A folding leg of box tube is locked open by a sprung pin, which a finger ring pulls out. Taking the outer face of the leg's top as zero, a fixed steel plate 2.28 mm thick lies on it, plate and 1.6 mm tube wall both have a 6.6 mm hole, and a guide inside the leg offers a 10.3 mm bore down to a step at 9 mm, the seat of a spring of 8.6 mm outer diameter at 14.85 mm, and a 6.3 mm hole through its floor, above a 10.5 mm opening in the leg's underside; the ring, two turns of 1.6 mm wire side by side, must hang below the leg's underside at 19.05 mm. The leg opens upward against the plate, about a pivot 17.5 mm from the pin's axis and 17 mm below zero; the plate ends 7.5 mm beyond that axis, on the side away from the pivot. The pin has to snap in by itself as its tip meets the plate's underside, stay fully engaged when hinge play draws it back by 1 mm, and take 740 N across the joint between plate and tube, indoors, in a quantity of 200,000 a year.

With 740 N in single shear, a 6 mm pin sees 26 MPa, which plain cold-heading steel C10C carries easily. It is headed from wire, cross-drilled and zinc-plated. The collar, 10 mm across and 1.5 mm thick, takes only 4.2 mm of wire, so one blow forms it.

That collar does three jobs: the spring pushes under it, the tube's wall stops it from above, and the guide's step stops it after 5.9 mm of pull. The tip needs 4 mm to drop clear of the plate.

The tip stands 4 mm above the leg. Its chamfer is only 0.6 mm, so the full diameter reaches 1.1 mm past the plate and still fills the hole after 1 mm of play. So small a chamfer is enough for snapping in: the tip swings past the plate's edge with 1.3 mm to spare and meets the underside about 12.5 degrees before the leg is straight, so the plate presses the pin in almost along its axis. At the lower end, 3 mm from the tail, a 3.8 mm eye takes the ring's two wires, which are 3.25 mm wide together.

CAD program (CadQuery, mm):

```python
"""Lock pin. z runs up from the middle of the leg's tube, 9.525 mm below the outer face of the leg's top."""

import cadquery as cq

TUBE_H = 19.05
TUBE_WALL = 1.6
PIN_D = 6
PIN_TOP = 13.5
PIN_LEAD = 0.6
PIN_END = -15.5
PIN_COLLAR_D, PIN_COLLAR_H, PIN_EYE_D, PIN_EYE_Z = 10, 1.5, 3.8, -12.5
SPRING_TOP = TUBE_H / 2 - TUBE_WALL - PIN_COLLAR_H


def pin_profile():
    r, collar = PIN_D / 2, SPRING_TOP + PIN_COLLAR_H
    return [(0, PIN_END), (r - 0.4, PIN_END), (r, PIN_END + 0.4), (r, SPRING_TOP), (PIN_COLLAR_D / 2, SPRING_TOP), (PIN_COLLAR_D / 2, collar),
            (r, collar), (r, PIN_TOP - PIN_LEAD), (r - PIN_LEAD, PIN_TOP), (0, PIN_TOP)]


pin = cq.Workplane("XZ").polyline(pin_profile()).close().revolve(360, (0, 0, 0), (0, 1, 0))
eye = cq.Workplane("XZ").center(0, PIN_EYE_Z).circle(PIN_EYE_D / 2).extrude(PIN_D / 2, both=True)

result = pin.cut(eye)
```
